Two round cables, each 5.5 mm thick, leave the open lower end of a probe's tubular post side by side, 6.5 mm apart between centres. A cap must close that end, hold the cables in place and give the potting compound a floor. The post is 20 mm outside and 14 mm inside, with a 0.5 mm chamfer at its mouth, and nothing limits the room below it. The cap carries only the pull of the hanging cables and their twist, as the post is turned by hand up to half a turn either way, indoors. We need ten a year.

With ten a year and almost no load, this is a turning job in ABS rod, followed by two drilled holes in a jig. ABS takes glue well and is soft enough not to cut the cables.

A 13.9 mm spigot enters the 14 mm bore with 0.05 mm a side for glue. It is 8 mm long, which keeps the cap square and gives the bond some area. The flange matches the post at 20 mm and is 5 mm thick, so each cable is guided over 13 mm.

The holes are 5.6 mm, a close fit on the cables that holds the potting back. At 6.5 mm pitch they leave 0.9 mm between them, and another 0.9 mm to the outside of the spigot, which falls to 0.4 mm at its chamfered tip. That is thin, but the glued post and the potting support it. Both outer ends have 0.5 mm chamfers.

CAD program (build123d, mm):

```python
"""Stem cap. Closes the stem's foot at z = 0; both cables are potted in it."""

from build123d import *

LEAD_IN = 0.5
STEM_D = 20
STEM_BORE = 14
SPIGOT_DEPTH = 8
CAP_H, CABLE_D, CABLE_PITCH = 5, 5.5, 6.5
BRAZE_GAP = 0.1

spigot = (STEM_BORE - BRAZE_GAP) / 2
with BuildPart() as cap:
    with BuildSketch(Plane.XZ) as half:
        Polygon((0, -CAP_H), (STEM_D / 2, -CAP_H), (STEM_D / 2, 0), (spigot, 0), (spigot, SPIGOT_DEPTH), (0, SPIGOT_DEPTH), align=None)
        chamfer([v for v in half.vertices() if v.X > 0 and v.Y != 0], LEAD_IN)
    revolve(axis=Axis.Z)
    with GridLocations(CABLE_PITCH, 0, 2, 1):
        Hole((CABLE_D + 0.1) / 2)

result = cap.part
```
